This upright panel closes the right of a bedside cabinet and carries one slide of each of its two drawers. Measured up from its lower edge and back from its front edge, it meets a bottom board at 0 to 18 mm, a drawer rail at 322 to 337 mm (3 to 67 mm back), a top board at 485 to 500 mm, and a back at 382 to 400 mm depth. The slides' screw holes lie 55, 183 and 279 mm back, at heights of 194 and 393 mm. A 3 mm trim strip must finish flush in the front edge from 93 to 410 mm up, with metal plates covering the edge beyond it. A glass pane is bonded over the outer face. The lower drawer, fully open, puts 66 N on its slide, 138 mm ahead of the front edge. Heated bedroom; 3,000 a year.

The panel needs a flat face for glass and edges that can be shaped and painted, so I rout it from 15 mm MDF, 400 x 500 mm. All blind holes are in the inner face: 6 mm dowel holes 10 mm deep for the four neighbours, and 2.5 mm slide pilots 10.5 mm deep, which leave 4.5 mm of board under the pane.

The open drawer loads the front slide screw with 66 x (138 + 279) / 224 = 123 N, nearly all in shear, which suits a short screw in the face of the board.

Four screws from outside hold the top and bottom joints while the glue sets. Their heads are countersunk so that the pane lies flat. The front recess is 3 mm deep, and the cutter's 4.5 mm radius runs out about 4 mm beyond each end, under the metal plates.

The model, in CadQuery:

```python
"""Right side."""

import cadquery as cq

DEPTH = 400
HEIGHT = 640
BODY_Z = 137  # underside of the cabinet
GLASS = 3
BOARD, BOTTOM_T = 15, 18  # the bottom is thicker, for its inserts
BACK_T = 18
RAIL_Z = 459
SIDE_H = HEIGHT - GLASS - BODY_Z
TOP_Z = HEIGHT - GLASS - BOARD
BACK_H = TOP_Z - BODY_Z - BOTTOM_T
BACK_Z = TOP_Z - BACK_H / 2
PLATE_ARM = 93
MIRROR_T = 3
RECESS_R = 4.5  # run-out of the mirrors' recess, under the corner plates
TRIM_Z = (BODY_Z + PLATE_ARM, RAIL_Z + BOARD / 2, HEIGHT - PLATE_ARM)  # plate, joint, plate
DOWEL_D = 6
DOWEL_IN_SIDE = 9
FACE_BORE = (DOWEL_D, DOWEL_IN_SIDE + 1)
DOWEL_Y, RAIL_DOWEL_Y, BACK_DOWEL_Y, SCREW_Y = (40, 200, 360), (19, 51), (-192, 0, 192), (120, 280)
SCREW_CLEAR = 4
SCREW_SINK = 7.4
PILOT_D = 2.5
SET_BACK = 3  # the rails begin so far behind a shut front, so that their bumpers stop the drawer
OUTER_HOLES = (37, 165, 261)  # back from the front end
SIDE_PILOT = (PILOT_D, 10.5)
FRONT_T = 12
BOX_Y = GLASS + FRONT_T  # front of a shut box
SLIDE_Y = BOX_Y + SET_BACK
SLIDE_Z = (530, 331)  # upper and lower drawer

DECK_LINES = (BOTTOM_T / 2, SIDE_H - BOARD / 2)
SIDE_DOWELS = [(x, y) for y in DECK_LINES for x in DOWEL_Y] + [(x, RAIL_Z + BOARD / 2 - BODY_Z) for x in RAIL_DOWEL_Y]
SIDE_DOWELS += [(DEPTH - BACK_T / 2, BACK_Z - BODY_Z + y) for y in BACK_DOWEL_Y]
SIDE_SCREWS = [(x, y) for y in DECK_LINES for x in SCREW_Y]
SIDE_PILOTS = [(SLIDE_Y + x, z - BODY_Z) for z in SLIDE_Z for x in OUTER_HOLES]

# Both planes have x running back from the front edge and their normal towards the outside
OUTER_FACE = cq.Plane(origin=(0, 0, 0), xDir=(-1, 0, 0), normal=(0, 0, -1))
INNER_FACE = cq.Plane(origin=(0, 0, BOARD), xDir=(-1, 0, 0), normal=(0, 0, -1))


def bores(points, d, depth):
    """Cutters for blind holes in the inner face."""
    return cq.Workplane(INNER_FACE).pushPoints(points).circle(d / 2).extrude(depth)


recess = (
    cq.Workplane(OUTER_FACE)
    .center(MIRROR_T - RECESS_R, (HEIGHT - BODY_Z) / 2)
    .slot2D(TRIM_Z[2] - TRIM_Z[0] + 2 * RECESS_R, 2 * RECESS_R, 90)
    .extrude(-BOARD)
)

result = (
    cq.Workplane(OUTER_FACE)
    .rect(DEPTH, SIDE_H, centered=False)
    .extrude(-BOARD)
    # Countersunk holes from the panel's outer face
    .pushPoints(SIDE_SCREWS)
    .cskHole(SCREW_CLEAR, SCREW_SINK, 90)
    .cut(recess)
    .cut(bores(SIDE_DOWELS, *FACE_BORE))
    .cut(bores(SIDE_PILOTS, *SIDE_PILOT))
)
```
